At the end of each drone arm a two-part housing grips the arm tube and carries the motor; this is its lower half. The datum is where the rotor's vertical axis crosses the tube's axis, x outward. The 38 mm tube ends at x = −47. The upper half is 83 mm across round the rotor axis, grips the tube from x = −95, and has M3 threads at (−86, ±24.5), (−56, ±24.5) and (23.3, ±23.3). It stops 0.5 mm above the tube's axis, and a 1.5 mm foam seal lies between the halves, with a 1 mm steel washer in it round each of the two screws at x = 23.3. Inside goes a motor controller 44 x 42 x 18 mm, centred at x = −4, with M3 threads below at (±11, ±11). The same screws hold a nozzle hanger with a 19.8 mm pilot. The controller's socket block, 26 mm wide, stands above its case from x = −35 to −19 and up to 6 mm above the tube's axis; it takes a plug 10.2 x 21.6 mm, whose wires come through the tube. A rotor thrust of 147 N presses this half against the tube's end with 291 N. Spray and rinse water get in. 2,000 a year.

The shape combines a bowl, half a tube seat, lugs and posts, and 2,000 a year justify a die, so I cast it in A380. Walls are 2.5 mm, and 2 mm round the two screw wells, with 2.5 degrees of draft.

The bowl reaches 24 mm below the tube's axis. The controller sits on its floor, the top of its case 3.5 mm below the tube's axis. Four screws from below pass through the hanger and the floor into the controller, so they hold both. A 20 mm hole takes the hanger's pilot.

The tube seat has a 3 mm wall. This half stops 0.5 mm short of the tube's axis, as the upper one does, so the screws beside the tube draw the halves tight on it before they can meet. Four of the six stand close beside the tube, where the 291 N comes in. Their lugs are 6.5 mm thick; the other two sit in sunk wells.

Water will get in, so it must get out: two 5 mm drains lie at x = ±30, beyond the ends of the controller's case. The holes are drilled after casting.

The part in CadQuery (millimetres):

```python
"""Pod bowl. Drawn bottom up, as it is cast."""

import math
import cadquery as cq

SIDES = (1, -1)
CLEAR = {3: 3.4, 4: 4.5, 5: 5.5}
ARM_ANGLES = (45, 135, 225, 315)
TUBE_D = 38
POD_D, POD_WALL, POD_DRAFT = 83, 2.5, 2.5
BOWL_DEPTH = 24
BOWL_EDGE = 7
SADDLE_D, SADDLE_FROM, TUBE_STOP, THROAT_D = 44, -95, -47, 32
MOUTH_DRAFT = 3  # the saddle's open end, where the die's halves shut on each other
POD_PARTING = 0.5
LUG_XS, LUG_Y, LUG_D, LUG_T, LUG_FILLET = (-86, -56), 24.5, 9, 6.5, 1
POST_AT = 33
POST_ANGLE = 45
BOWL_POST_D = 11.5
POST_WELL_D = 7
POD_DRAIN_D, POD_DRAIN_X = 5, 30  # the bowl's floor drains at both ends of the controller
POD_GATE = (9, 2)  # a flat on the rim, where the gate is trimmed
SOCKET_PCD = 31
SOCKET_PILOT_D = 20


def sin(angle):
    return math.sin(math.radians(angle))


def cos(angle):
    return math.cos(math.radians(angle))


def tan(angle):
    return math.tan(math.radians(angle))


def polar(radius, angle, across=0):
    return (radius * cos(angle) - across * sin(angle), radius * sin(angle) + across * cos(angle))


def cross(pcd):
    """Four holes on a circle, at 45 degrees to the axes."""
    return [polar(pcd / 2, angle) for angle in ARM_ANGLES]


LUG_SPOTS = [(x, side * LUG_Y) for x in LUG_XS for side in SIDES]
POST_SPOTS = [polar(POST_AT, side * POST_ANGLE) for side in SIDES]
POD_DRAINS = [(side * POD_DRAIN_X, 0) for side in SIDES]


def half_round(diameter, start, end, start_draft=0, end_draft=0):
    """The upper half of a round bar along the tube, its ends drafted from the parting."""
    bar = cq.Workplane("YZ").workplane(offset=start - 1).circle(diameter / 2).extrude(end - start + 2)
    side_view = (
        cq.Workplane("XZ")
        .polyline([
            (start, 0),
            (end, 0),
            (end - diameter * tan(end_draft), diameter),
            (start + diameter * tan(start_draft), diameter),
        ])
        .close()
        .extrude(diameter, both=True)
    )
    return bar.intersect(side_view)


def drum(radius, height, edge):
    """A drafted drum with a rounded floor edge."""
    cone = cq.Solid.makeCone(radius, radius - height * tan(POD_DRAFT), height)
    return cq.Workplane(obj=cone).faces(">Z").edges().fillet(edge)


def pod_skin(height, edge):
    """Half a pod as a solid, drawn upward from the parting: the drum, the saddle on the tube, and its flanges."""
    saddle = half_round(SADDLE_D, SADDLE_FROM, -POD_D / 2 + 13, start_draft=MOUTH_DRAFT)
    outline = (
        cq.Sketch()
        .rect(LUG_XS[1] - LUG_XS[0] + LUG_D, 2 * LUG_Y + LUG_D)
        .vertices()
        .fillet(LUG_D / 2)
    )
    flanges = (
        cq.Workplane("XY", origin=(sum(LUG_XS) / 2, 0, 0))
        .placeSketch(outline)
        .extrude(LUG_T + POD_PARTING, taper=POD_DRAFT + 1)
    )
    # the edges where the flanges meet the saddle
    joint = cq.selectors.BoxSelector(
        (LUG_XS[0] - LUG_D / 2, -SADDLE_D / 2, POD_PARTING),
        (LUG_XS[1] + LUG_D / 2, SADDLE_D / 2, LUG_T + 1),
    )
    gate = cq.Workplane("XY").box(
        POD_WALL - 1, POD_GATE[0], POD_GATE[1] + POD_PARTING, centered=(False, True, False)
    ).translate((POD_D / 2 - POD_WALL + 1, 0, 0))
    below_parting = cq.Workplane("XY").box(4 * POD_D, 4 * POD_D, 2 * POD_PARTING)
    return (
        drum(POD_D / 2, height, edge)
        .union(saddle)
        .union(flanges)
        .edges(joint)
        .fillet(LUG_FILLET)
        .union(gate)
        .cut(below_parting)
    )


def pod_room(height, edge, post):
    """What is hollow in half a pod: the drum round its two posts, the throat for the wires and the tube's seat."""
    inside = POD_D / 2 - POD_WALL
    throat = half_round(THROAT_D, TUBE_STOP - 2, -inside / 2)
    seat = half_round(
        TUBE_D, SADDLE_FROM - 1, TUBE_STOP + TUBE_D / 2 * tan(POD_DRAFT), end_draft=POD_DRAFT
    )
    room = drum(inside, height, edge).union(throat).union(seat)
    post_d = post + 2 * height * tan(POD_DRAFT)
    for side in SIDES:
        room = room.cut(
            cq.Workplane("XY", origin=(0, 0, height))
            .pushPoints([polar(POST_AT + 5, side * POST_ANGLE)])
            .slot2D(10 + post_d, post_d, side * POST_ANGLE)
            .extrude(-height, taper=POD_DRAFT)
        )
    return room


POD_BOWL_SKIN, POD_BOWL_ROOM = (BOWL_DEPTH, BOWL_EDGE), (BOWL_DEPTH - POD_WALL, BOWL_EDGE - POD_WALL, BOWL_POST_D - 2)
POST_FLOOR = LUG_T + POD_PARTING


def post_wells():
    """The two sunk seats in the bowl for its screws."""
    radius = POST_WELL_D / 2 - 0.4
    wells = cq.Workplane("XY")
    for x, y in POST_SPOTS:
        wells = wells.add(
            cq.Solid.makeCone(
                radius, radius + BOWL_DEPTH * tan(POD_DRAFT), BOWL_DEPTH, pnt=cq.Vector(x, y, POST_FLOOR)
            )
        )
    return wells.combine()


holes = (
    cq.Workplane("XY")
    .circle(SOCKET_PILOT_D / 2)
    .pushPoints(cross(SOCKET_PCD) + LUG_SPOTS + POST_SPOTS)
    .circle(CLEAR[3] / 2)
    .pushPoints(POD_DRAINS)
    .circle(POD_DRAIN_D / 2)
    .extrude(BOWL_DEPTH + 1)
)

bowl = (
    pod_skin(*POD_BOWL_SKIN)
    .cut(pod_room(*POD_BOWL_ROOM))
    .cut(post_wells())
    .cut(holes)
)

result = bowl
```
